Each arm joins one motor to a quadcopter's body. One pattern must serve all four corners, which mirror each other about both middle lines. Origin at the craft's middle, sizes in mm.

- Motor axis at (150.5, 130). Its 32 mm base takes M3 screws on a 19 circle; other motors use 16. A 5.7 screw head in its centre must be reachable from below.
- At the root are M3 screws at (12, 42) and (22.3, 31.5), and a 3 mm dowel at (5.5, 17) that sets the angle. A 5.7 screw head at (15.25, 15.25) must stay clear.
- Plates above and below grip it from 154 mm inward of the motor axis.

The rotor lifts up to 45 N. Its blades turn 34 mm above the arm and pass the next rotor's by 6 mm, fore and aft. Our router cannot cut carbon fibre. 8,000 a year.

A flat shape can be turned over, so one routed pattern fits all four corners. I take carbon fibre plate, 7 mm thick, cut outside because our router cannot, with its fibres along and across the arm. It tapers from 15.5 mm at the root to 12 mm near the motor, where the bending moment is small.

Four radial slots take both motor circles, and an 8 mm hole reaches the centre screw. The dowel hole is 3.03 mm, a close sliding fit; the screw holes are 3.1 mm. The root is notched round the screw head and stops at the middle line, where the next arm begins.

Strength is ample: 45 x 154 / (15.5 x 7² / 6) = 55 MPa, where such plate bears over 400. Stiffness decides the material. Phenolic laminate, which our router can cut, has 8 GPa: the tip would rise about 16 mm and lean 9 degrees, which would bring neighbouring blades 7 mm closer against a 6 mm gap. Carbon at 50 GPa bends 2.6 mm and brings the blades only about 1.1 mm closer, so 4.9 mm remains at full thrust. Phenolic arms must not fly with these rotors.

The model, in FreeCAD:

```python
"""Arm."""

import math

import FreeCAD as App
import Part
from FreeCAD import Vector

MOTOR_X, MOTOR_Y, ARM_ANGLE = 150.5, 130, 35.5
ARM_T = 7  # carbon fibre plate, fibres along and across the arm; phenolic would let the blades meet
M3_CLEAR = 3.2
M3_CLOSE = 3.1
NUT_AT = (22.3, 31.5)
ARM_POST = (12, 42)
DOWEL_AT = (5.5, 17)
DOWEL_FREE = 3.03
ARM_TIP = [(-145, 7.75, 25), (-27, 6, 20), (-14.5, 7.5, 2.5), (-13.5, 15, 4.2), (0, 11, 6), (13.5, 15, 4.2), (14.5, 6.5, 3)]  # about the motor's axis, x outward
ARM_NOSE = (21, 0, 4)
ARM_ROOT = [(20, 47.8, 8), (7, 47.3, 3), (0.1, 42, 2), (0.1, 12.5, 2), (10, 12.5, 3), (11.5, 20.5, 2), (20.5, 20.5, 4), (27.8, 27, 4), (28.7, 33.4, 4)]  # in the frame; the heels meet on the middle line
MOTOR_CIRCLE, SMALL_MOTOR_CIRCLE, SHAFT_HOLE_D = 19, 16, 8  # the standard 19 x 19 and 16 x 16 motor patterns: four M3 on these circles

Z = Vector(0, 0, 1)


def upended(corners):
    return [(x, -y, r) for x, y, r in reversed(corners)]


def rounded(corners):
    """A face through corners (x, y, radius)."""
    points = [Vector(x, y, 0) for x, y, r in corners]
    arcs = []
    for i, point in enumerate(points):
        radius = corners[i][2]
        back = (points[i - 1] - point).normalize()
        ahead = (points[(i + 1) % len(points)] - point).normalize()
        inward = (back + ahead).normalize()
        half = back.getAngle(ahead) / 2
        reach = radius / math.tan(half)
        middle = point + inward * (radius / math.sin(half) - radius)
        arcs.append((point + back * reach, middle, point + ahead * reach))
    edges = []
    for i, (start, middle, end) in enumerate(arcs):
        edges.append(Part.LineSegment(arcs[i - 1][2], start).toShape())
        edges.append(Part.Arc(start, middle, end).toShape())
    return Part.Face(Part.Wire(edges))


def on_arm(x, y):
    """A point of the frame, seen from the tip of the rear left arm."""
    point = App.Rotation(Z, -ARM_ANGLE).multVec(Vector(x - MOTOR_X, y - MOTOR_Y, 0))
    return point.x, point.y


def hole(x, y, diameter):
    return Part.makeCylinder(diameter / 2, ARM_T, Vector(x, y, 0))


def slot(x1, x2, width):
    """A slot along x, between the centres of its ends."""
    r = width / 2
    edges = [
        Part.LineSegment(Vector(x1, -r, 0), Vector(x2, -r, 0)).toShape(),
        Part.Arc(Vector(x2, -r, 0), Vector(x2 + r, 0, 0), Vector(x2, r, 0)).toShape(),
        Part.LineSegment(Vector(x2, r, 0), Vector(x1, r, 0)).toShape(),
        Part.Arc(Vector(x1, r, 0), Vector(x1 - r, 0, 0), Vector(x1, -r, 0)).toShape(),
    ]
    return Part.Face(Part.Wire(edges)).extrude(Vector(0, 0, ARM_T))


root = [(*on_arm(x, y), r) for x, y, r in ARM_ROOT]
outline = rounded([*upended(ARM_TIP[1:])[::-1], ARM_NOSE, *ARM_TIP[::-1], *root])
arm = outline.extrude(Vector(0, 0, ARM_T))

motor_slot = slot(SMALL_MOTOR_CIRCLE / 2, MOTOR_CIRCLE / 2, M3_CLEAR)
cuts = [motor_slot.rotated(Vector(0, 0, 0), Z, angle) for angle in (45, 135, 225, 315)]
cuts.append(hole(0, 0, SHAFT_HOLE_D))
cuts += [hole(*on_arm(*at), M3_CLOSE) for at in (ARM_POST, NUT_AT)]
cuts.append(hole(*on_arm(*DOWEL_AT), DOWEL_FREE))

result = arm.cut(cuts)
Part.show(result)
```
